Eight of these rollers form the rim of a 100 mm omni wheel and let it slide sideways while it drives; a robot has three such wheels, so 840,000 are needed a year. They sit in two rows of four, one row turned 45 degrees against the other, each on an axis 39 mm from the wheel's centre, between spokes 40.4 mm apart, and each turns with a brass bush 5 mm across and 40 mm long. One roller may briefly carry the whole robot, 186 N, on dry hard floors and short carpet, and the wheel should roll without bumps as the load passes from row to row.

A smooth ride needs an outline that is part of the wheel's own circle. The barrel's side is therefore an arc of 50 mm radius: 22 mm across in the middle and 14.1 mm at the ends.

Length decides the handover. At 39 mm a roller covers 2 × asin(19.5/50) = 45.9° of the rim. Eight of them cover 367°, so the next roller touches down just before the last one leaves.

Natural rubber grips hard floors and softens small edges. It is pressed and cured straight onto the brass bush, which bonds the two without a separate fit. The rubber is 8.5 mm thick in the middle and still 4.5 mm at the ends. It stops 0.5 mm short of the bush at each end, so brass and not rubber rubs on the spokes.

The model, in FreeCAD:

```python
"""Omni roller."""

import math
import FreeCAD as App
import Part
from FreeCAD import Vector

WHEEL_D = 100
ROLLER_D = 22
ROLLER_L = 39
BUSH_D = 5
ROLLER_RING = (WHEEL_D - ROLLER_D) / 2

end = math.sqrt((WHEEL_D / 2) ** 2 - (ROLLER_L / 2) ** 2) - ROLLER_RING
bottom = Vector(end, 0, -ROLLER_L / 2)
top = Vector(end, 0, ROLLER_L / 2)

arc = Part.Arc(bottom, Vector(ROLLER_D / 2, 0, 0), top).toShape()
lines = Part.makePolygon([
    top,
    Vector(BUSH_D / 2, 0, ROLLER_L / 2),
    Vector(BUSH_D / 2, 0, -ROLLER_L / 2),
    bottom,
])
profile = Part.Face(Part.Wire([arc] + lines.Edges))

result = profile.revolve(Vector(0, 0, 0), Vector(0, 0, 1), 360)
Part.show(result)
```
